A diver's hull cleaning cart has a flat 8 mm deck. Two brushes hang under it, one each side, and pull it toward the hull. This part stiffens the deck across its width. Datum: cart centreline, top of deck.

- Two fore-and-aft beams, 12 mm thick and 80 high, cross it at x = ±117. Each has a notch 12.4 wide and 20 deep in its top edge.
- Each brush pulls down with 2.3 kN at x = ±365 and adds 575 N m of twist about the transverse axis. Both enter through brackets under the deck that end at x = ±435.
- A folded angle, 74 high, lies against the rear face from each beam to x = ±435 and closes it to a box that takes the twist.
- Hose guides are held on the front face by M6 screws at x = ±145, 24 and 62 above the deck.
- Room: 590 each side, 180 above the deck.
- Seawater; 12 a year.

The part is a cantilever each side of the beams: 2.3 kN x 248 mm = 570 N m at the beam. I laser-cut it from 12 mm 5052-H32, which fills the beams' notches, welds to the deck and stands seawater once anodised.

At 80 high the plain section sees 45 MPa. Slots 12.4 wide and 60 high, cut from below, drop over the beams, so the long beams keep 60 of their 80 mm. Only 20 mm of rib crosses above each slot. That strip works against the deck, 74 mm below its middle: 570/0.074 = 7.7 kN over 240 mm², or 32 MPa.

The rib keeps its full height to x = 435, where the brackets and the angle end. From there it tapers to 30 high at x = 470. The 6 mm step above the 74 mm angle leaves room for the weld. Four M6 holes take the hose guides and are tapped after welding.

CAD program (build123d, mm):

```python
"""Cross rib, drawn lying on its rear face: x = 0 is the cart's centreline, and y is the height above the deck.

DECK_Z and the second figures in COMB_SCREWS are heights over the hull that the cart cleans."""

from build123d import *

DECK_Z, DECK_T = 310, 8
DECK_TOP = DECK_Z + DECK_T
BEAM_T = 12
SPINE_X = 117
SPINE_H = 80
SPINE_TAIL_H = 30
CROSS_X = 470
LAP = 20
LAP_PLAY = 0.4
BOX_X = 435
COMB_SCREWS = [(145, 342), (145, 380)]
HIGH = (Align.CENTER, Align.CENTER, Align.MAX)


def both_sides(points):
    return [(side * x, y) for side in (-1, 1) for x, y in points]


def symmetric(points):
    """The whole outline of its right half."""
    return [*points, *[(-p[0], *p[1:]) for p in reversed(points)]]


def outline(points):
    """The face through corners (x, y) or (x, y, radius)."""
    face = Face(Wire.make_polygon([p[:2] for p in points]))
    for x, y, r in (p for p in points if len(p) == 3):
        face = face.fillet_2d(r, [face.vertices().sort_by_distance((x, y, 0))[0]])
    return face if face.normal_at().Z > 0 else -face


def drill(d, depth):
    """A hole that goes down from each of the current locations."""
    Cylinder(d / 2, depth, align=HIGH, mode=Mode.SUBTRACT)


with BuildPart() as rib:
    with BuildSketch():
        add(outline(symmetric([(BOX_X, SPINE_H), (CROSS_X, SPINE_TAIL_H), (CROSS_X, 0)])))
        with Locations((-SPINE_X, 0), (SPINE_X, 0)):
            Rectangle(BEAM_T + LAP_PLAY, 2 * (SPINE_H - LAP), mode=Mode.SUBTRACT)
    extrude(amount=BEAM_T)
    with Locations(*[(x, z - DECK_TOP, BEAM_T) for x, z in both_sides(COMB_SCREWS)]):
        drill(6, BEAM_T)

result = rib.part
```
